This is the larger of two panels that form the top of a packing bench. Filled cartons slide along it and leave over its right end. Positions are in mm from its front left corner, x to the right and y to the rear.

- Covers a frame area of 1,010 × 560; a second panel adjoins at the left edge with a 0.5 gap.
- Rails 30 wide support it along y = 15 and 545, and across at x = 0, 335, 665 and 995.
- M6 fixing points: y = 15 at x = 10, 150, 291, 716, 857; y = 545 at x = 30, 308, 737, 838, 970.
- At x = 995, y = 180 and 380, metal cups 5 high stand on the rail: 18 across the top, a 0.5 rim, then a 90° cone to a 12 foot. They must end flush.
- Carton: 20 kg on at least 200 × 250.
- Indoors, temperature varying by 10 °C. Ten a year.

The cups are 5 mm high and must end flush, so the panel is 5 mm thick. White acrylic gives a smooth sliding face and is cut by laser, holes included, without tooling. Only the two countersinks are cut afterwards, with a 90° countersink.

Acrylic grows more than the aluminium or steel below it: about 0.5 mm over the length for 10 °C. The ten M6 holes are therefore 8 mm, which leaves 1 mm all round under the washers. The two cup holes are 12.5 mm, countersunk at 90° to 19.5 mm. The cups bear on the rail, not on the plastic, so their cones cannot wedge it apart. This holds only while cup and sheet are equally thick: 5 mm sheet can be off by 0.25 mm or more, and 0.25 mm extra already brings the countersink onto the cone. Measure the sheet first, and make the cups' feet longer or shorter to suit.

The widest clear span is 305 mm. A 250 mm strip with 200 N at its middle sees 15,250 / 1,042 = 15 MPa, well below acrylic's strength. With acrylic's modulus of 3,000 MPa the same strip would sag 200 × 305³ / (48 × 3,000 × 2,604) = 15 mm; the acrylic beside it helps, so the panel sags less. Sag under a small heavy carton should be tried. The corners have a 2 mm radius.

The part in CadQuery (millimetres):

```python
"""Main panel. The origin lies on its underside, 410 right of the brief's front left corner and 280 to the rear; z is up."""

import cadquery as cq

BIG = 30
BENCH_L, BENCH_D = 1200, 560
LEG_X, LEG_Y = (BENCH_L - BIG) / 2, (BENCH_D - BIG) / 2
TOP_T, SEAM_X = 5, -410
TOP_HOLE = 8  # under the washers: room for the acrylic to grow
END_SCREW_Y = 100
TOP_SCREWS = ([(x, -LEG_Y) for x in (-497, -442, -400, -260, -119, 306, 447)] + [(x, LEG_Y) for x in (-507, -430, -380, -102, 327, 428, 560)]
              + [(-LEG_X, sy * END_SCREW_Y) for sy in (-1, 1)])
LANE_SCREWS = [(LEG_X, sy * END_SCREW_Y) for sy in (-1, 1)]  # the carton slides over these two: screw and washer are sunk flush
CUP_D = 18
CUP_FOOT = 12
CUP_RIM = 0.5
CUP_PLAY = 0.5
CUP_SINK = CUP_D + 2 * CUP_RIM + CUP_PLAY


def top_panel(left, right):
    return (
        cq.Workplane("XY", origin=((left + right) / 2, 0, 0))
        .box(right - left, BENCH_D, TOP_T, centered=(True, True, False))
        .edges("|Z")
        .fillet(2)
        .faces(">Z")
        .workplane(origin=(0, 0, TOP_T))
        .pushPoints([p for p in TOP_SCREWS if left < p[0] < right])
        .hole(TOP_HOLE)
    )


result = (
    top_panel(SEAM_X, BENCH_L / 2)
    .faces(">Z")
    .workplane(origin=(0, 0, TOP_T))
    .pushPoints(LANE_SCREWS)
    .cskHole(CUP_FOOT + CUP_PLAY, CUP_SINK, 90)
)
```
